- Carries a drone's two battery packs on top of its spray tank.
- Datum: tray centre, on the tank's threaded bosses, which stand 2 mm proud. M5 threads at (±99, ±55).
- Packs: each 76 x 190 x 65 mm, 2.05 kg, side by side, long side on y, on 2 mm rubber strips at y = ±75.
- Two 20 mm straps go round both packs and under the tray, at y = ±35.
- The tank's filler cap begins at y = +127. Splashes from it must be kept off the packs.
- The packs are changed by hand and leave toward -y. They must not creep out that way in flight.
- Room above: 85 mm.
- Load: 121 N downward in a 3 g landing.
- Spray mist. 240 a year.

A floor with two upright edges is a sheet job: laser cut, deburred and bent on the brake. I use 5052-H32 because it bends without cracking, in 1.5 mm, with an inner bend radius of the same.

The packs are 190 mm long, and the space between the edges is 193 mm. Toward the filler the edge is a wall 62 mm high, which shields nearly the full height of the packs. At the other end it is a lip of only 12 mm. That stops creep, yet a pack on its strips clears it with a lift of about 9 mm.

The floor is 216 mm wide to reach the four bosses. Slots of 25 x 5 mm just outside the packs lead the straps under, where the proud bosses leave them space. Two windows of 46 x 110 mm save about 40 g and stop 10 mm short of the rubber strips. Upper corners are rounded by 4.5 mm for hands and leads.

CAD program (build123d, mm):

```python
"""Battery tray. The packs lie between a lip at its near end and a wall that keeps the filler's splashes off them; the bends' inner radius is one thickness."""

from build123d import *

CORNER = 4.5
CLEAR = {3: 3.4, 4: 4.5, 5: 5.5}  # clearance holes
PLATE_R = 12
PACK = (76, 190, 65)
TRAY_W, TRAY_T, TRAY_LIP, TRAY_WALL, TRAY_SCREWS, TRAY_WINDOW, STRAP_GRID, STRAP = 216, 1.5, 12, 62, (198, 110), (46, 110), 70, (20, 1.5)


def grid(dx, dy):
    return [(sx * dx / 2, sy * dy / 2) for sx in (-1, 1) for sy in (-1, 1)]


def outline(corners):
    """A sketch through (x, y, radius) corners, given anticlockwise."""
    with BuildSketch() as sketch:
        Polygon(*[c[:2] for c in corners], align=None)
        for x, y, r in corners:
            if r:
                fillet(sketch.vertices().sort_by_distance((x, y, 0))[0], r)
    return sketch.sketch


TRAY_HOLES = grid(*TRAY_SCREWS)
STRAP_X = PACK[0] + 1 + STRAP[1] / 2


def tray_openings():
    with BuildSketch() as openings:
        with Locations(*TRAY_HOLES):
            Circle(CLEAR[5] / 2)
        with Locations(*grid(2 * STRAP_X, STRAP_GRID)):
            SlotCenterToCenter(STRAP[0], 5, rotation=90)
        with GridLocations(PACK[0], 0, 2, 1):
            RectangleRounded(*TRAY_WINDOW, PLATE_R)
    return openings.sketch


inner, outer = PACK[1] / 2 + TRAY_T, PACK[1] / 2 + 2 * TRAY_T
with BuildPart() as tray:
    with BuildSketch(Plane.YZ):
        add(outline([(-outer, 0, 2 * TRAY_T), (outer, 0, 2 * TRAY_T), (outer, TRAY_WALL, 0), (inner, TRAY_WALL, 0), (inner, TRAY_T, TRAY_T), (-inner, TRAY_T, TRAY_T),
                     (-inner, TRAY_LIP, 0), (-outer, TRAY_LIP, 0)]))
    extrude(amount=TRAY_W / 2, both=True)
    fillet(tray.edges().filter_by(Axis.Y).filter_by_position(Axis.Z, TRAY_LIP - 1, TRAY_WALL + 1), CORNER)
    extrude(tray_openings(), TRAY_T, mode=Mode.SUBTRACT)

result = tray.part
```
